Two of these carry a robot's spring balancer, one on each side, and let it rock in the ears of the frame; that makes 6,000 a year. Measured inward from an ear's outer face, there is a recess 93 mm across and 8 mm deep with four M6 threads on a 72 mm circle, then a 50 mm bore that ends at 40 mm. A seal for a 50 mm shaft sits at 44 to 52 mm, and a spherical roller bearing of 40 mm bore at 52 to 75 mm. The balancer pulls with up to 41 kN, shared equally. The pin goes in from outside after the balancer is in place, and fresh grease must reach the far side of the bearing from outside.

Each pin carries 20.5 kN as a short cantilever. At the ear's inner face the lever is 23.5 mm: 482 N m on 50 mm diameter gives 39 MPa. At the step to 40 mm the lever is 11.75 mm, and the stress is 38 MPa. Both are low for 42CrMo4, so the bearing and seal set the diameters.

The pin is turned from bar in three steps: 40 mm for the bearing, 50 mm for seal and ear, and a 92 mm flange 5 mm thick that lies in the recess. The shoulder stops 0.25 mm short of the bearing, so two opposed pins never squeeze the balancer. Both shanks are a few hundredths under size and slide in by hand.

A 6 mm hole runs up the middle from the inner end and meets an M8 thread in the flange. Grease goes in there, and a screw then shuts it.

CAD program (CadQuery, mm):

```python
"""Pivot pin. Z runs outward along the pin from the balancer's middle; the ear's outer face lies at Z = 242."""

import math
import cadquery as cq

PITCH = {8: 1.25}
CLEARANCE = {6: 6.6}
SLIP = 0.04  # comes off a spigot's diameter
END_PLAY = 0.5  # of a floating bearing
DRILL_POINT = 140
PIVOT_BEARING_BORE, PIVOT_BEARING_WIDTH = 40, 23  # spherical roller bearing 22208
TRUNNION_SEAL = (50, 80, 8)
EAR_OUTSIDE = 242
PIVOT_FLANGE_D, PIVOT_SEAT, PIVOT_SHANK = 92, EAR_OUTSIDE - 8, 50
TRUNNION_FACE = 198
TRUNNION_FLOOR = TRUNNION_FACE - TRUNNION_SEAL[2] - PIVOT_BEARING_WIDTH
CHAMFER = 0.5

PIVOT_SHOULDER = TRUNNION_FLOOR + PIVOT_BEARING_WIDTH + END_PLAY / 2
PIVOT_TOP = PIVOT_SEAT + 5
GREASE_SCREW_SIZE, GREASE_SCREW_LENGTH = 8, 12  # it shuts the way by which grease gets behind the bearing

journal = (
    cq.Workplane("XY", origin=(0, 0, TRUNNION_FLOOR))
    .circle((PIVOT_BEARING_BORE - 0.02) / 2)
    .extrude(PIVOT_SHOULDER - TRUNNION_FLOOR)
    .faces("<Z").edges().chamfer(CHAMFER)
)
shank = (
    cq.Workplane("XY", origin=(0, 0, PIVOT_SHOULDER))
    .circle((PIVOT_SHANK - SLIP) / 2)
    .extrude(PIVOT_SEAT - PIVOT_SHOULDER)
    .faces("<Z").edges().chamfer(CHAMFER)
)
flange = (
    cq.Workplane("XY", origin=(0, 0, PIVOT_SEAT))
    .circle(PIVOT_FLANGE_D / 2)
    .extrude(PIVOT_TOP - PIVOT_SEAT)
    .faces("|Z").edges().chamfer(CHAMFER)
    .faces(">Z").workplane(origin=(0, 0, PIVOT_TOP))
    .polarArray(72 / 2, 45, 360, 4)
    .hole(CLEARANCE[6], 6)
)

# Tapped hole for the grease screw, with its pilot drill
pitch = PITCH[GREASE_SCREW_SIZE]
thread_r = GREASE_SCREW_SIZE / 2
thread_depth = math.ceil(GREASE_SCREW_LENGTH + 2 * pitch)
pilot_r = round(GREASE_SCREW_SIZE - pitch, 1) / 2
pilot_depth = thread_depth + 2 * pitch
tip = pilot_r / math.tan(math.radians(DRILL_POINT / 2))
tapped_hole = (
    cq.Workplane("XZ", origin=(0, 0, PIVOT_TOP))
    .polyline([
        (0, 0),
        (thread_r, 0),
        (thread_r, -thread_depth),
        (pilot_r, -thread_depth),
        (pilot_r, -pilot_depth),
        (0, -pilot_depth - tip),
    ])
    .close()
    .revolve(360, (0, 0, 0), (0, 1, 0))
)

# Grease way, drilled from the inner end into the tapped hole
grease_way = cq.Workplane("XY", origin=(0, 0, TRUNNION_FLOOR)).circle(6 / 2).extrude(56)

result = journal.union(shank).union(flange).cut(tapped_hole).cut(grease_way)
```
